In a toy robot's gearbox, a child's hand may stop the output while the motor runs. This part is the upper half of the clutch that then slips, and it drives the output gear. Datum: the top face of the acetal gear below it, z upward.

That gear runs free on a 2 mm steel shaft; your part turns with the shaft. The gear carries four radial teeth, 0.6 mm high with 30° flanks, from radius 2.0 to 3.7 mm. They are 0.8 mm wide at the tip. A spring lifts the gear into you with 0.84 N, rising to 0.93 N as the teeth part.

The output gear has 48 teeth, module 0.5, 20°, profile shift −0.3. Its axis is 14.5 mm away and its teeth lie at z 3.5 to 5.7. The housing's ceiling is at 6.15 mm. Slip must start between 1.7 and 5.0 mN·m, both ways. Greased; 100,000 a year.

At 14.5 mm from a 48-tooth gear, module 0.5 leaves ten teeth for me. Ten teeth would be undercut at the root, so I shift them by +0.3, which lessens it; the mating gear's −0.3 balances the shift.

Clutch face and pinion are one nylon moulding, so the torque never crosses a joint between them. Nylon also makes an unlike pair with the acetal gears on both sides.

The clutch disc is 8 mm across and 1.7 mm thick. Its four grooves are about 0.65 mm deep, slightly larger than the gear's teeth so that these seat fully, and they run out through the rim. With a friction of 0.2, the flanks let go at 0.93 N × tan 41.3° × 3.7 mm = 3.0 mN·m, inside the window.

The grooves start 1.6 mm from the axis, because the inner corners of the gear's teeth swing in to 1.79 mm as they slip. If the grooves started at 1.92 mm, only 0.08 mm inside the teeth, the corners would meet the grooves' end walls after 3.4° of slip. There the gear would have to sink 13.4 mm per radian, which takes 0.85 N × 13.4 mm = 11 mN·m even without friction, over twice the limit.

The pinion rises to 5.9 mm, past the output gear and 0.25 mm under the ceiling. The bore is 1.91 mm for a press fit on the shaft.

The model, in build123d:

```python
"""Slip dog. Its pinion turns the output gear. Sloped flanks let go both ways at 3.0 N mm: over the 1.7 of running, and under the 5 of the stalled motor, which runs on when the output is held."""

import math
from build123d import *

MODULE, PRESSURE_ANGLE, BACKLASH, PINION_SHIFT = 0.5, 20.0, 0.14, 0.3
PINION_TEETH = 10
SHAFT_D = 2.0
PRESS = 0.09
CLUTCH_R, CLUTCH_BORE_R, CLUTCH_TEETH, CLUTCH_H, DOG_T = 4.0, 2.0, 4, 0.6, 1.7
SLIP_FLANK, SLIP_TIP = 30.0, 0.4
SLIP_ROOT = SLIP_TIP + CLUTCH_H / math.tan(math.radians(SLIP_FLANK))
SLIP_TOOTH = [(-SLIP_ROOT, 0), (SLIP_ROOT, 0), (SLIP_TIP, CLUTCH_H), (-SLIP_TIP, CLUTCH_H)]
DOG_L = 5.9


def turned(profile):
    """A solid of revolution about z from (r, z) points."""
    return Solid.revolve(Face(Wire.make_polygon([(r, 0, z) for r, z in profile])), 360, Axis.Z)


def involute(angle):
    return math.tan(angle) - angle


def half_tooth(teeth, shift, r):
    """Half the angle that a tooth spans at radius r."""
    alpha, pitch_r = math.radians(PRESSURE_ANGLE), MODULE * teeth / 2
    thick = MODULE * (math.pi / 2 + 2 * shift * math.tan(alpha)) - BACKLASH / 2
    return thick / (2 * pitch_r) + involute(alpha) - involute(math.acos(min(1, pitch_r * math.cos(alpha) / r)))


def root_r(teeth, shift=0.0):
    return MODULE * (teeth / 2 - 1.25 + shift)


def gear_face(teeth, shift=0.0, gap_on_x=False):
    """An involute spur gear's outline, with a tooth or a gap on the x axis."""
    root, tip = root_r(teeth, shift), MODULE * (teeth / 2 + (0.85 if shift > 0 else 1) + shift)
    start = max(root, MODULE * teeth / 2 * math.cos(math.radians(PRESSURE_ANGLE)))
    edges = []
    for k in range(teeth):
        def point(r, side, ahead=0):
            angle = 2 * math.pi * (k + ahead + gap_on_x / 2) / teeth + side * half_tooth(teeth, shift, r)
            return r * math.cos(angle), r * math.sin(angle)
        for side in (-1, 1):
            edges.append(Edge.make_three_point_arc(*(point(r, side) for r in (start, (start + tip) / 2, tip))))
            if start > root:
                edges.append(Edge.make_line(point(root, side), point(start, side)))
        edges += [Edge.make_line(point(tip, -1), point(tip, 1)), Edge.make_line(point(root, 1), point(root, -1, 1))]
    face = Face(Wire(edges))
    return face if face.normal_at().Z > 0 else -face


def bore(d, z0, z1):
    """A hole for a shaft, with a lead-in at each end."""
    return turned([(0, z0), (d / 2 + 0.2, z0), (d / 2, z0 + 0.3), (d / 2, z1 - 0.3), (d / 2 + 0.2, z1), (0, z1)])


def clutch_teeth(section, z, play=0.0):
    """With play, the grooves for the teeth: they start further in, where the teeth's inner corners swing as they slip."""
    tooth = Face(Wire.make_polygon([(CLUTCH_BORE_R - 5 * play, u * (1 + play / 2), z + v * (1 + play)) for u, v in section]))
    return [Solid.extrude(tooth, (CLUTCH_R - CLUTCH_BORE_R - 0.3 + 12 * play, 0, 0)).rotate(Axis.Z, k * 360 / CLUTCH_TEETH) for k in range(CLUTCH_TEETH)]


section = SLIP_TOOTH
length = DOG_L
above = Pos(0, 0, DOG_T) * Solid.extrude(gear_face(PINION_TEETH, PINION_SHIFT), (0, 0, DOG_L - DOG_T))

with BuildPart() as part:
    Cylinder(CLUTCH_R, DOG_T, align=(Align.CENTER, Align.CENTER, Align.MIN))
    add(above)
    add(clutch_teeth(section, 0, 0.08) + [bore(SHAFT_D - PRESS, 0, length)], mode=Mode.SUBTRACT)

result = part.part
```
